The tips of a truck's two forks must find their way into Euro pallets, whose openings are 227.5 mm wide and 100 mm high. This piece closes one fork's tip below its top plate. We need 600 a year.

Heights are from the floor with the fork down; lengths are from the ends of the fork's side plates.
- Side plates: steel, from height 28 to 82, outer faces 202 mm apart.
- Top plate: steel, 8 mm thick, underside at 82. It narrows from 202 mm at the start to 104 mm at its front edge, at length 166.
- A sensor with an M12 thread and nut looks straight ahead from the middle, at height 68. Its stem reaches 36 mm back.
- The tip brushes pallet blocks daily. A blocked fork can meet the drive's full push of 2.2 kN.
- It must ride up over low edges instead of catching them.

The tip is a wall that follows the top plate's edge, so one strip of sheet with two bends makes it. I use 6 mm S235, which bends well at an 8 mm inside radius and welds to the neighbouring steel. The second bend swings the first leg in close to the punch, which therefore has to be a gooseneck.

The sides taper from 202 to 104 mm, which steers the fork off a pallet block. The front face is at 164 mm, so the top plate stands 2 mm proud, takes a square hit first and leaves a ledge for the weld.

The strip's ends are cut square. Their inner edges touch the side plates, and the slant opens a 1.8 mm gap outside for the weld.

Underneath, each side rises from height 28 to 52 over 127 mm, about 11°, so that the fork slides over low edges. The front wall is the remaining 30 mm. It holds the sensor in a 12.5 mm hole.

CAD program (build123d, mm):

```python
"""Fork nose. The side plates end at y = 1600, where the brief's lengths begin; z is the height from the floor, and x = 0 the fork's middle."""

import math
from build123d import *

LENGTH = 1766
ARM_Z = (28, 78)
FORK_TOP = 90
FORK_T = 8
NOSE_Y = 1600
NOSE_HALF = 52
NOSE_T = 6
FORK_IN = 85
FORK_OUT = 287
FORK_W = FORK_OUT - FORK_IN
FORK_UNDER = FORK_TOP - FORK_T
TIP_SENSOR_Z = 68


def shifted(corners, inset, closed=True):
    """Corners (x, y, radius) with each edge moved to its left by inset: one number, or one for each edge."""
    points = [Vector(c[0], c[1]) for c in corners]
    count = len(points)
    insets = inset if isinstance(inset, list) else [inset] * count
    moved = []
    for i, (p, corner) in enumerate(zip(points, corners)):
        before, after = (p - points[i - 1]).normalized(), (points[(i + 1) % count] - p).normalized()
        if not closed and i in (0, count - 1):
            way = before if i else after
            moved.append((p.X - way.Y * insets[i], p.Y + way.X * insets[i], 0))
            continue
        turn = before.cross(after).Z
        q = p + (after * insets[i - 1] - before * insets[i]) / turn
        radius = corner[2] if len(corner) > 2 else 0
        moved.append((q.X, q.Y, radius and radius - math.copysign(1, turn) * min(insets[i - 1], insets[i], key=abs)))
    return moved


def edges_through(corners, closed=True):
    """Lines and tangent arcs through corners (x, y) or (x, y, radius)."""
    points, turns = [Vector(c[0], c[1]) for c in corners], []
    for i, (p, corner) in enumerate(zip(points, corners)):
        if len(corner) > 2 and corner[2]:
            before, after = (p - points[i - 1]).normalized(), (points[(i + 1) % len(points)] - p).normalized()
            half = math.radians(before.get_angle(after)) / 2
            reach, crest = corner[2] * math.tan(half), corner[2] * (1 / math.cos(half) - 1)
            turns.append([p - before * reach, p + (after - before).normalized() * crest, p + after * reach])
        else:
            turns.append([p])
    edges = []
    for this, following in zip(turns, turns[1:] + (turns[:1] if closed else [])):
        edges += [Edge.make_three_point_arc(*this)] if len(this) == 3 else []
        edges += [Edge.make_line(this[-1], following[0])] if (this[-1] - following[0]).length > 1e-6 else []
    return edges


def outline(corners, inset=0):
    """A sketch face through corners that run anticlockwise."""
    return Face(Wire(edges_through(shifted(corners, inset) if inset else corners)))


def oblong(x0, x1, y0, y1, radius=0):
    return [(x0, y0, radius), (x1, y0, radius), (x1, y1, radius), (x0, y1, radius)]


def strip(points, thickness, radius):
    """The section of a bent sheet: the metal lies left of the points, and the bends have this inside radius."""
    ways = [Vector(*b) - Vector(*a) for a, b in zip(points, points[1:])]
    radii = [0, *(radius + thickness * (a.cross(b).Z > 0) for a, b in zip(ways, ways[1:])), 0]
    near = [(*p, r) for p, r in zip(points, radii)]
    far = shifted(near, thickness, closed=False)
    ends = [Edge.make_line(near[k][:2], far[k][:2]) for k in (0, -1)]
    return Face(Wire(edges_through(near, False) + edges_through(far, False) + ends))


def plan(z=0):
    return Plane.XY.offset(z)


def front(y=0):
    """Sketch plane of x and z at y; it faces -y."""
    return Plane.XZ.offset(-y)


def pad(plane, corners, amount, mode=Mode.ADD):
    """Extrudes a sketch, or the outline through corners, from the plane."""
    return extrude(plane * (outline(corners) if isinstance(corners, list) else corners), amount, dir=plane.z_dir, mode=mode)


def pocket(plane, corners, amount):
    return pad(plane, corners, amount, Mode.SUBTRACT)


def block(x0, x1, y0, y1, z0, z1, radius=0, mode=Mode.ADD):
    return pad(plan(z0), oblong(x0, x1, y0, y1, radius), z1 - z0, mode)


def pins(plane, points, diameter, length, mode=Mode.ADD):
    """Round bosses that stand on the plane; a negative length runs behind it."""
    add([Solid.make_cylinder(diameter / 2, abs(length), Plane(plane.from_local_coords((*p, min(length, 0))), plane.x_dir, plane.z_dir)) for p in points], mode=mode)


def holes(plane, points, diameter, depth):
    pins(plane, points, diameter, depth, Mode.SUBTRACT)


NOSE_FRONT = LENGTH - 2

right = [(FORK_W / 2, NOSE_Y + 1.8), (NOSE_HALF, NOSE_FRONT)]
with BuildPart() as nose:
    pad(plan(ARM_Z[0]), strip([*right, *((-x, y) for x, y in right[::-1])], NOSE_T, 8), FORK_UNDER - ARM_Z[0])
    for hand in (1, -1):  # the lead-in under each side is cut square to the sheet
        root, tip = (Vector(hand * x, y) for x, y in right)
        wall = Plane(root, tip - root, (tip - root).cross(Vector(0, 0, 1)))
        pocket(wall.offset(-2 * NOSE_T), [(20, ARM_Z[0]), (170, ARM_Z[0]), (170, 52), (147, 52)], 4 * NOSE_T)
    block(-FORK_W, FORK_W, LENGTH - 16, LENGTH, ARM_Z[0], 52, mode=Mode.SUBTRACT)
    holes(front(NOSE_FRONT), [(0, TIP_SENSOR_Z)], 12.5, NOSE_T)

result = nose.part
```
